A nozzle block turns between the arms of a printed nylon fork. On the right it sits on a servo's shaft; on the left its pivot, the screwed-in stem of the hose union, turns in a 6801 ball bearing, 12 x 21 x 5. Printed and painted seats scatter by some tenths of a millimetre, too much for a bearing that has to line up with that shaft. It needs a true seat in the left arm.

The arm has a round bed, 24.5 mm across, ending at an inner lip. From the lip it is 7.9 mm deep to the seam of a removable hatch. The bearing rests against the lip. It must slide out by hand later, because a key for the servo's screws passes there, while the seat stays in the fork.

Loads are a few newtons. Damp, salty air. 30 a year.

The seat takes its position from the shaft, not from the print. A loose ring is bedded in epoxy; the nozzle block on the servo's shaft, the bearing and the stem go in before it sets, and line it up. At 24 mm outside it leaves 0.25 mm of glue all round, which takes up the scatter.

The bore is 21.02 mm, a sliding fit. Left dry, the bearing could still stick: wet epoxy can creep round the ring's inner end, and in salty damp the bare aluminium corrodes against the bearing's steel and fills the gap of 0.01 mm a side. So the bearing's outside and its face toward the lip get a thin coat of waterproof grease before it goes in, kept off the faces to be bonded, and a fresh one each time it has been out. Then it comes out without breaking the bond. The length of 6 mm covers the whole bearing and stays clear of the hatch. That leaves 1.5 mm of wall, ample for a few newtons but easily squeezed out of round. The ring is therefore turned and bored from 6061 bar in one grip and parted off last. Chamfers of 0.3 mm lead the bearing in.

The part in OpenSCAD (millimetres):

```openscad
// Bearing sleeve.

$fn = 96;

GUN_SLEEVE_D = 24;
GUN_SLEEVE_L = 6;
BEARING_6801 = [12, 21, 5, 14.9];  // bore, outside, width, inner ring
SLIP_FIT = 0.04;

lead = 0.3;  // lead-in at each end

module sleeve() {
    outside = GUN_SLEEVE_D / 2;
    bore = (BEARING_6801[1] + SLIP_FIT / 2) / 2;

    rotate_extrude()
        polygon([
            [outside - lead, 0],
            [outside, lead],
            [outside, GUN_SLEEVE_L - lead],
            [outside - lead, GUN_SLEEVE_L],
            [bore + lead, GUN_SLEEVE_L],
            [bore, GUN_SLEEVE_L - lead],
            [bore, lead],
            [bore + lead, 0]
        ]);
}

sleeve();
```
